- Holds a small brushless motor centred in a tubular housing.
- Housing: 27 mm bore with a shoulder (datum, 0) that is open to 18 mm. From +5.5 mm the bore widens, and from +6 mm up it is 29 mm, to clear the motor. Two M3 set screws come in from the side at +3 mm, 120° apart.
- The motor, with this part on it, is lowered in from above. The fitter can't see how it is turned.
- Motor: 28 mm across, face at +6 mm, pilot 12 mm across and 1.5 mm high, three M2.5 threads 5.5 mm deep on a 19 mm circle.
- The motor's coupling hub, 10 mm across, turns just below the datum.
- Torque: 50 mN m peak. The motor's heat should pass into the housing.
- One in each of 150 tools a year.

The part has to centre the motor, sit flat on the shoulder and lock at any angle. It is a 6 mm disc turned from 6061-T6, which also carries heat from the motor's face to the housing.

Its outside is 26.97 mm, a sliding fit in the 27 mm bore, and its 12 mm hole takes the motor's pilot.

Since nobody can line up dimples out of sight, a groove 3.2 mm wide and 0.5 mm deep runs all round for the set screws. They need little grip: 50 mN m at 13 mm radius is under 4 N.

The three M2.5 screws go in from below. Their heads are sunk 2.7 mm, because the shoulder reaches under them. That leaves 3.3 mm of metal, and an 8 mm screw enters the motor by 4.7 mm. The 5 mm counterbores leave 1 mm of wall to the pilot hole and 1 mm to the groove.

The model, in build123d:

```python
"""Motor adapter."""

from math import cos, hypot, radians, sin, tan
from build123d import *

EDGE = 0.3  # broken edge
LEAD = 0.5  # lead-in of pilots and seats
PILOT_PLAY = 0.03  # comes off each spigot
CLEAR = {2: 2.4, 2.5: 2.9, 3: 3.4, 4: 4.5, 6: 6.6}
COUNTERBORE = {2: 4.2, 2.5: 5, 3: 6, 4: 7.5, 6: 11}
DIMPLE_D = 3.2
SET_GROOVE = 0.5  # the motor mounts go in unseen, so their set screws bear in a groove that runs all round
ADAPTER_D = 27
ADAPTER_L = 6
MOTOR_PILOT = 12
MOTOR_PCD = 19
MOTOR_SCREW, MOTOR_SCREW_SEAT, MOTOR_SCREWS = 2.5, 2.7, (90, 210, 330)


def circle_of(diameter, angles):
    return [(diameter / 2 * cos(radians(a)), diameter / 2 * sin(radians(a))) for a in angles]


def contour(*corners):
    """A turned contour of (diameter, z) from the bottom up. A third number chamfers that corner."""
    points = []
    for k, (d, z, *size) in enumerate(corners):
        if not size:
            points.append((d, z))
            continue
        for other in (corners[k - 1], corners[k + 1]):
            share = size[0] / hypot((other[0] - d) / 2, other[1] - z)
            points.append((d + (other[0] - d) * share, z + (other[1] - z) * share))
    return points


def bore(*corners):
    """The contour of a hollow. A third number on its first or last corner gives that mouth a lead-in."""
    (d0, z0, *first), *between, (d1, z1, *last) = corners
    start = [(d0 + 2 * first[0], z0), (d0, z0 + first[0])] if first else [(d0, z0)]
    end = [(d1, z1 - last[0]), (d1 + 2 * last[0], z1)] if last else [(d1, z1)]
    return contour(*start, *between, *end)


def section(points):
    """The half section between a contour and the axis."""
    points = [(0, points[0][1])] * (points[0][0] > 0) + list(points) + [(0, points[-1][1])] * (points[-1][0] > 0)
    with BuildSketch(Plane.XZ) as sketch:
        Polygon(*[(d / 2, z) for d, z in points], align=None)
    return sketch.sketch


def point_of(d):
    """Length of a twist drill's point."""
    return d / 2 / tan(radians(59))


def hole(*steps, point=False):
    """A stepped hole of (diameter, depth) that goes down from z = 0."""
    points, top = [], 0
    for d, depth in steps:
        points += [(d, -top), (d, -depth)]
        top = depth
    points += [(0, -top - point_of(steps[-1][0]))] * point
    with BuildPart() as tool:
        revolve(section(points[::-1]), Axis.Z)
    return tool.part


def under(x, y, z):
    """A place on a face that looks down."""
    return Location((x, y, z), (180, 0, 0))


def mount_skin(d, length, lead, screw_z):
    """A motor mount that slides into a bore of diameter d, with the groove for its set screws."""
    pilot, floor, low, high = d - PILOT_PLAY, d - 2 * SET_GROOVE, screw_z - DIMPLE_D / 2, screw_z + DIMPLE_D / 2
    return contour((0, 0), (pilot, 0, lead), (pilot, low), (floor, low), (floor, high), (pilot, high), (pilot, length, EDGE), (0, length))


ADAPTER_SKIN = mount_skin(ADAPTER_D, ADAPTER_L, LEAD, ADAPTER_L / 2)
ADAPTER_BORE = bore((MOTOR_PILOT, 0, EDGE), (MOTOR_PILOT, ADAPTER_L, EDGE))

with BuildPart() as adapter:
    revolve(section(ADAPTER_SKIN), Axis.Z)
    revolve(section(ADAPTER_BORE), Axis.Z, mode=Mode.SUBTRACT)
    with Locations(*[under(x, y, 0) for x, y in circle_of(MOTOR_PCD, MOTOR_SCREWS)]):
        add(hole((COUNTERBORE[MOTOR_SCREW], MOTOR_SCREW_SEAT), (CLEAR[MOTOR_SCREW], ADAPTER_L)), mode=Mode.SUBTRACT)

result = adapter.part
```
